This piece guards the propellers of a palm-sized camera quadcopter, carries its battery and is what it lands on. Datum: centre of the airframe plate's top face, z up, nose to -y.

- Propellers: four, 45 mm across, axes at x ±28.6, y ±28.6. Tips sweep z -13.9 to -12.4; air flows down.
- Frame: four M2 x 12 screws, on the x and y axes 18.0 mm from centre. 3 mm spacers bear at z -8.1. Side screws come from above and end at z -12; front and rear ones come from below, their 3.5 mm heads seated at z -11.1.
- Circuit board above: keep a 20 mm circle in the middle open to z -14, with an air passage below.
- Battery: 15.5 x 58 x 12 mm, lengthwise, top at z -15.5, on a 6 mm foam pad squeezed 1.6 mm. Loaded from the rear by hand.
- Wall bumps of 0.24 J.
- Envelope: 125 mm square, nothing below z -36.
- 20,000 a year.

Rings, frame posts and battery cradle must keep their places to each other, so I make them one injection moulding. PA6 is tough enough to flex in a bump.

- A 46.8 mm bore clears the tips by 0.9 mm. The mouth flares to 55 mm outside, which leaves 2.1 mm between neighbouring rings; two webs bridge each gap.
- A tray joins four 6 mm posts. The side posts are bored 2.92 mm for heat-set inserts. The end posts take unthreaded bushes and have 3.8 mm wells for the screw heads.
- The tray's floor is also the cradle's roof. Its 7 x 20 mm slot saves 0.2 g but passes no air in flight, because the foam presses the battery flat against it and shuts it. The circuit board's air therefore passes through two slots beside the cradle, each 3 mm wide and 8 mm long in y, centred 12.3 mm to either side of the middle. They also drain the tray. The two give 44 mm² that the battery cannot cover; plain 3 mm drain holes would leave only 14 mm².
- The battery meets a stop in front and a catch behind, 1.5 mm deep. Dipped 2 degrees about a point 50 mm ahead of its tail, it drops 1.75 mm and slides out.
- Most walls have 1 degree of draft along z. The tunnel widens toward the rear, so a slide can leave that way.

The part in build123d (millimetres):

```python
"""Duct."""

from math import radians, sqrt, tan
from build123d import *

WHEELBASE = 80.8
ARM = WHEELBASE / 2
SPAN = ARM / sqrt(2)  # a rotor axis, along x and along y
PLATE_HEIGHT = 33.5  # above the floor
STACK = 25.5  # square hole pattern of flight board and transmitter
POST = STACK / sqrt(2)  # the board is turned 45 degrees, so its holes lie on x and y
DRAFT = 1
END_POSTS = ((0, POST), (0, -POST))
RIM_R, BORE_R, DUCT_WALL = 27.5, 23.4, 1.3
CROWN_Z, RIM_Z, EXIT_Z = -9.6, -9.9, -14.5
LIP_W, LIP_H = 0.6, 0.6
FLARE_R, FLARE_Z = 24.3, -11.6  # a point on the bell mouth
OUTER_WEB, INNER_WEB, WEB_W, WEB_H = 41.2, SPAN, 1.6, 3
WEB_FLARE = 0.9
RIB_W = 1.2
HUB_WALL_R = RIM_R + 0.2  # the hub's walls follow the rings from post to post
POST_D, POST_Z, POST_CORE_D = 6, -8.1, 2.2
FRAME_INSERT_D, FRAME_INSERT_L = 3, 3  # heat-set insert or bush; its knurl is 3.3 across and melts its way in
INSERT_GRIP = 0.08  # of the body under the knurl
SCREW_WELL_D = 3.8  # in the end posts
DRAIN_X, DRAIN_W, DRAIN_L = 12.3, 3, 8  # slots in the hub's floor, clear of the pack, for cooling air and water; the receiver's antenna hangs through the right one
PACK_L = 58
PACK_H = 12
PACK_TOP = -15.5  # the cradle's roof keeps the pack 1.5 under the blades
CRADLE_W, CRADLE_L, CRADLE_WALL = 16.2, 16, 1.2
SHUT_OFF = 3  # slope of the cradle's open ends
GATE_D = 3
ROOF_SLOT, ROOF_SLOT_L = 7, 20
PAD_T = 6
PAD_SQUEEZE, FLOOR_SLOPE = 1.6, 3  # the floor falls toward the rear, so that the pack's nose rides up on the pad
CRADLE_FLOOR_Z = PACK_TOP - PACK_H - PAD_T + PAD_SQUEEZE  # under the middle of the pad
CRADLE_FLOOR = Plane.XY.offset(CRADLE_FLOOR_Z).rotated((-FLOOR_SLOPE, 0, 0))
STOP_W, STOP_L, STOP_T, STOP_Z = 9, 4, 1.4, -23  # ahead of the pack
CATCH_W, CATCH_T, CATCH_H, CATCH_PLAY = 4.8, 2, 1.5, 0.8  # behind the pack


def both_sides(half):
    """A closed outline from its left half."""
    return [*half, *[(-x, y) for x, y in reversed(half)]]


def ring_room():
    """The air inside one ring, out to the middle of its wall."""
    half = DUCT_WALL / 2
    with BuildPart() as room:
        with BuildSketch(Plane.XZ):
            with BuildLine():
                top, foot = (RIM_R - half, RIM_Z - 0.1), (BORE_R + half, EXIT_Z)
                ThreePointArc(foot, (FLARE_R + half, FLARE_Z - 0.2), top)
                Polyline(top, (top[0], 0), (0, 0), (0, EXIT_Z), foot)
            make_face()
        revolve(axis=Axis.Z)
    return room.part


def hub_outline(wall):
    """The star between the rings, to the outer (+) or inner (-) face of its walls."""
    with BuildSketch(Plane.XY.offset(RIM_Z)) as star:
        Rectangle(2 * (POST + wall), 2 * (POST + wall))
        with PolarLocations(ARM, 4, 45):
            Circle(HUB_WALL_R - RIB_W / 2 - wall, mode=Mode.SUBTRACT)
    return star.sketch


def hub_room():
    with BuildPart() as room:
        extrude(hub_outline(-RIB_W / 2), amount=PACK_TOP + CRADLE_WALL - RIM_Z, taper=DRAFT)
    return room.part


def pack_tunnel(reach, wall=0):
    """The room for pack and pad, as far as reach from the middle; it widens toward the rear."""
    with BuildPart() as tunnel:
        for y in (-reach, reach):
            half, floor = CRADLE_W / 2 + y * tan(radians(DRAFT / 2)) + wall, CRADLE_FLOOR_Z - y * tan(radians(FLOOR_SLOPE)) - wall
            with BuildSketch(Plane.XZ.offset(-y)):
                Polygon(*both_sides([(half, floor), (half, PACK_TOP)]), align=None)
        loft()
    return tunnel.part


room = ring_room()
with BuildPart() as ring:  # bell mouth, rounded lip, thin exit
    with BuildSketch(Plane.XZ):
        with BuildLine():
            foot, crown, rim = (BORE_R, EXIT_Z), (RIM_R - LIP_W, CROWN_Z), (RIM_R, RIM_Z)
            lip, heel = (RIM_R - 0.05, RIM_Z - LIP_H), (BORE_R + DUCT_WALL, EXIT_Z)
            ThreePointArc(foot, (FLARE_R, FLARE_Z), crown)
            TangentArc(crown, rim, tangent=(1, 0))
            Line(rim, lip)
            ThreePointArc(lip, (FLARE_R + DUCT_WALL, FLARE_Z - 0.4), heel)
            Line(heel, foot)
        make_face()
    revolve(axis=Axis.Z)
with BuildPart() as webs:  # the two webs between a pair of rings
    with BuildSketch(Plane.XY.offset(RIM_Z)):
        for x, reach in ((OUTER_WEB, 8), (INNER_WEB, 4)):
            with BuildLine():
                for side in (1, -1):
                    a, b = x + side * WEB_W / 2, x + side * (WEB_W / 2 + WEB_FLARE * (2 if x == OUTER_WEB and side > 0 else 1))
                    Spline((b, -reach), (a, 0), (b, reach))
                flare = WEB_FLARE * (2 if x == OUTER_WEB else 1)
                for end in (reach, -reach):
                    Line((x - WEB_W / 2 - WEB_FLARE, end), (x + WEB_W / 2 + flare, end))
            make_face()
    extrude(amount=-WEB_H)
    with BuildSketch(Plane.XY.offset(RIM_Z)):  # a saddle from the post to the inner web
        with Locations(((POST + INNER_WEB) / 2, 0)):
            Rectangle(INNER_WEB - POST, 2 * POST_D)
    extrude(amount=-RIB_W)
    with BuildSketch(Plane.XY.offset(RIM_Z)):  # the post's bulkhead and spine
        with Locations((POST, 0)):
            Rectangle(RIB_W + 0.2, 3 * POST_D)
            Rectangle(INNER_WEB - POST, RIB_W + 0.2, align=(Align.MIN, Align.CENTER))
    extrude(amount=EXIT_Z - RIM_Z + 0.2, taper=DRAFT)
lean = tan(radians(DRAFT))
depth, hub_depth = RIM_Z + PLATE_HEIGHT, RIM_Z - PACK_TOP
top_x = CRADLE_W / 2 + CRADLE_WALL + depth * lean
top_y = CRADLE_L / 2 + depth * tan(radians(SHUT_OFF))
with BuildPart() as hub:  # a tray between the four posts; its floor is the cradle's roof
    extrude(hub_outline(RIB_W / 2), amount=-hub_depth, taper=DRAFT)
    with BuildPart():  # cradle, open at both ends
        with BuildSketch(Plane.XY.offset(RIM_Z)):
            Rectangle(2 * top_x, 2 * top_y)
        with BuildSketch(Plane.XY.offset(-PLATE_HEIGHT)):
            Rectangle(CRADLE_W + 2 * CRADLE_WALL, CRADLE_L)
        loft()
    add(hub_room(), mode=Mode.SUBTRACT)
    add(pack_tunnel(top_y + 1), mode=Mode.SUBTRACT)
    with BuildSketch(CRADLE_FLOOR.offset(-CRADLE_WALL)):  # the side walls go on as skids
        Rectangle(CRADLE_W - 0.4, 2 * CRADLE_L)
    extrude(amount=-3, mode=Mode.SUBTRACT)
    with BuildSketch(Plane.XY.offset(-PLATE_HEIGHT)):  # a foot that takes the sprue
        Circle(GATE_D / 2)
    extrude(amount=PLATE_HEIGHT + CRADLE_FLOOR_Z - CRADLE_WALL / 2)
    with BuildSketch(Plane.XY.offset(PACK_TOP)):  # saves weight; the pack covers it, so it passes no air in flight
        Rectangle(ROOF_SLOT, ROOF_SLOT_L)
    extrude(amount=CRADLE_WALL, taper=-SHUT_OFF, mode=Mode.SUBTRACT)
    with BuildSketch(Plane.XY.offset(PACK_TOP)):  # let cooling air through beside the cradle
        with Locations((DRAIN_X, 0), (-DRAIN_X, 0)):
            SlotOverall(DRAIN_L, DRAIN_W, rotation=90)
    extrude(amount=CRADLE_WALL, mode=Mode.SUBTRACT)
with BuildPart() as duct:
    add(hub.part)
    with PolarLocations(0, 4):
        add(webs.part)
    with BuildSketch(Plane.XY.offset(RIM_Z)):  # the pack's stop, a channel under the front rings
        with Locations((0, -PACK_L / 2 + 0.2)):
            Rectangle(STOP_W, STOP_L, align=(Align.CENTER, Align.MAX))
            with Locations((0, -STOP_T - 0.2)):
                Rectangle(STOP_W - 2 * STOP_T - 0.4, STOP_L, align=(Align.CENTER, Align.MAX), mode=Mode.SUBTRACT)
    extrude(amount=STOP_Z - RIM_Z, taper=DRAFT)
    with BuildPart() as catch:  # the pad lifts the pack's tail in front of it
        with BuildSketch(Plane.XY.offset(RIM_Z)):
            with Locations((0, PACK_L / 2 + CATCH_PLAY)):
                Rectangle(CATCH_W, CATCH_T, align=(Align.CENTER, Align.MIN))
        extrude(amount=PACK_TOP - CATCH_H - RIM_Z, taper=DRAFT)
        fillet(catch.faces().sort_by(Axis.Z)[0].edges(), 0.7)
    with BuildSketch(Plane.XY.offset(RIM_Z)):  # ties the catch to the inner web
        with Locations((0, INNER_WEB)):
            Rectangle(2 * CATCH_W, CATCH_T, align=(Align.CENTER, Align.MIN))
    extrude(amount=-WEB_H)
    with PolarLocations(ARM, 4, 45):
        add(room, mode=Mode.SUBTRACT)
        add(ring.part)
    with BuildPart() as post:
        with BuildSketch(Plane.XY.offset(RIM_Z)):
            with PolarLocations(POST, 4):
                Circle(POST_D / 2)
        seats = post.pending_faces[:]
        extrude(amount=POST_Z - RIM_Z, taper=DRAFT)
        extrude(seats, amount=hub_depth, dir=(0, 0, -1), taper=DRAFT)
    with Locations((0, 0, POST_Z)), PolarLocations(POST, 4):
        CounterBoreHole(POST_CORE_D / 2, (FRAME_INSERT_D - INSERT_GRIP) / 2, FRAME_INSERT_L, POST_Z - PACK_TOP)
    with BuildSketch(Plane.XY.offset(POST_Z - FRAME_INSERT_L)):
        with Locations(*END_POSTS):
            Circle(SCREW_WELL_D / 2)
    extrude(amount=PACK_TOP - POST_Z + FRAME_INSERT_L, taper=-DRAFT / 2, mode=Mode.SUBTRACT)

result = duct.part
```
